A screw compressor needs a steady dose of oil in its rotors for cooling and sealing. This small part meters it: 10 l/min at a pressure drop of 7 bar. There is one per machine, 1,500 a year.

It sits in the cast rotor housing, at the bottom of a straight well at least 8.8 mm wide. From the well's mouth it is 40 mm down to the near end of the part. From there an M8 thread runs on for 8 mm, and beyond it the oil continues through a 4.5 mm drilling to the rotors. The part goes in and out through the well, with a plain screwdriver.

The oil is mineral, ISO VG 46, filtered, and at most 110 °C. The part must not work loose, since oil would then pass round it unmetered.

The brief wants a fixed flow from a part that can be fitted 40 mm down a narrow well. A drilled M8 plug does it, with the bore as the metering hole. It is turned from free-cutting brass, which drills cleanly and doesn't rust.

- **Bore:** 2.6 mm, or 5.3 mm². At 7 bar, oil of 870 kg/m³ would reach 40 m/s. The bore is a short tube, 1.7 to 2.3 times as long as it is wide, so the assumed discharge factor is 0.8; that gives 5.3 mm² × 40 m/s × 0.8 = 0.17 l/s, about 10 l/min. A 3 mm bore would pass over a third too much oil: 7.1 mm² × 40 m/s × 0.8 = 0.227 l/s, about 13.6 l/min. The bore is narrower than the 4.5 mm drilling behind it, so the jet sets the flow.
- **Length:** 6 mm, which fits within the 8 mm of thread. The oil pushes on it with only 0.7 N/mm² × 50 mm² = 35 N, so thread lock is enough to hold it.
- **Slot:** 1.5 mm wide and deep, across the whole end, for a blade 1.2 mm thick and at most 6.5 mm wide. The well would pass a wider one, but the slot lies inside the M8 thread, whose core is only 6.8 mm.
- **Ends:** 0.8 mm chamfers help the thread start where nobody can see it.

The part in build123d (millimetres):

```python
"""Injection jet. The origin is the middle of its slotted end, 40 mm down the well; z points to the well's mouth."""

from build123d import *

Z = Vector(0, 0, 1)
HERE, CUT = Location(), Mode.SUBTRACT


def about(size):
    return -size / 2, size / 2


M8 = (8, 1.25)
JET_L = 6
JET_SLOT = 1.5
INJECTION_JET = 2.6


def outline(plane, *corners):
    """A polygon; a third number on a corner is its radius."""
    with BuildSketch(plane) as sketch:
        Polygon(*(corner[:2] for corner in corners), align=None)
        for corner in corners:
            if len(corner) > 2:
                fillet(sketch.vertices().sort_by_distance((*corner[:2], 0))[0], corner[2])
    return sketch.sketch


def oblong(plane, us, vs, radius=0):
    with BuildSketch(plane) as sketch:
        with Locations((sum(us) / 2, sum(vs) / 2)):
            if radius:
                RectangleRounded(us[1] - us[0], vs[1] - vs[0], radius)
            else:
                Rectangle(us[1] - us[0], vs[1] - vs[0])
    return sketch.sketch


def block(xs, ys, zs, radius=0, taper=0, mode=Mode.ADD):
    """A box from zs[0] to zs[1], with rounded upright edges."""
    extrude(oblong(Plane.XY.offset(zs[0]), xs, ys, radius), zs[1] - zs[0], taper=taper, mode=mode)


def turned(*corners, place=HERE, mode=Mode.ADD):
    """A section of (radius, z) revolved about the z axis of place."""
    axis = Plane(place)
    revolve(outline(Plane(place * Plane.XZ.location), *corners), Axis(axis.origin, axis.z_dir), mode=mode)


def ring(bore, outside, z0, z1, place=HERE, mode=Mode.ADD):
    turned((bore / 2, z0), (outside / 2, z0), (outside / 2, z1), (bore / 2, z1), place=place, mode=mode)


def chamfers(size, *rims):
    """On the circular edges (diameter, z) about the z axis."""
    circles = edges().filter_by(GeomType.CIRCLE)
    chamfer([rim for rim in circles for d, z in rims if abs(rim.radius - d / 2) + (rim.arc_center - Z * z).length < 0.001], size)


bore = INJECTION_JET

with BuildPart() as part:
    ring(bore, M8[0], -JET_L, 0)
    chamfers(0.8, (M8[0], 0), (M8[0], -JET_L))
    block(about(2 * M8[0]), about(JET_SLOT), (-JET_SLOT, 0), mode=CUT)

result = part.part
```
